- Joins a removable vehicle seat to its fixed post, and brings it back to the same place each time.
- Measured from the post's top face: the post is 50 mm outside, bored 44 mm to a depth of 92 mm.
- An M10 bolt crosses the post from side to side, 21 mm below that face.
- Above the post, an 8 mm steel flange plate lies from 8 to 16 mm up, and the seat's carrier plate from 16 to 26 mm. Both have a 50.3 mm hole on the axis. The flange plate must become one with this part; nothing may stand above the carrier.
- Load: 1,200 N down, up to 250 mm ahead of the axis, so 300 N·m.
- Outdoor use, rain.
- Production: 40 a year.

The weight should rest on a face, not on the cross bolt. So the part has a head of 50 mm whose shoulder stands on the post's rim. The bolt only stops it from turning and lifting.

Below the shoulder a stem of 43.9 mm goes 90 mm into the bore with 0.1 mm of play. Over that length 300 N·m becomes a couple of about 3.3 kN, and the seat doesn't rock noticeably.

I turn it from thick S355 tube, bored 36 mm. The stem's section modulus is about 4,550 mm³, so the bending stress is 66 MPa. S355 also welds well to the flange plate, and the part is zinc plated after welding.

The head is 24 mm high. It passes through the flange plate and 8 mm into the carrier, which it centres, and stays 2 mm below the top. The cross hole is 10.5 mm, at 21 mm below the shoulder.

The model, in CadQuery:

```python
"""Spigot. z = 0 is the shoulder that carries the seat; the cross bolt only keeps it from turning and lifting."""

import cadquery as cq

POST_D = 50
POST_TOP = 516
POST_BOLT_Z = 495
POST_HOLE = 10.5
POST_BORE, SPIGOT_PLAY, SPIGOT_BORE, SPIGOT_L, SPIGOT_HEAD_L = 44, 0.1, 36, 90, 24

stem = POST_BORE - SPIGOT_PLAY

head = cq.Workplane("XY").circle(POST_D / 2).extrude(SPIGOT_HEAD_L).faces(">Z").edges().chamfer(1)
shank = cq.Workplane("XY").circle(stem / 2).extrude(-SPIGOT_L).faces("<Z").edges().chamfer(1)
bolt_hole = (
    cq.Workplane("XZ", origin=(0, 0, POST_BOLT_Z - POST_TOP))
    .circle(POST_HOLE / 2)
    .extrude(POST_D, both=True)
)

spigot = head.union(shank).faces(">Z").workplane(origin=(0, 0, 0)).hole(SPIGOT_BORE).cut(bolt_hole)

result = spigot
```
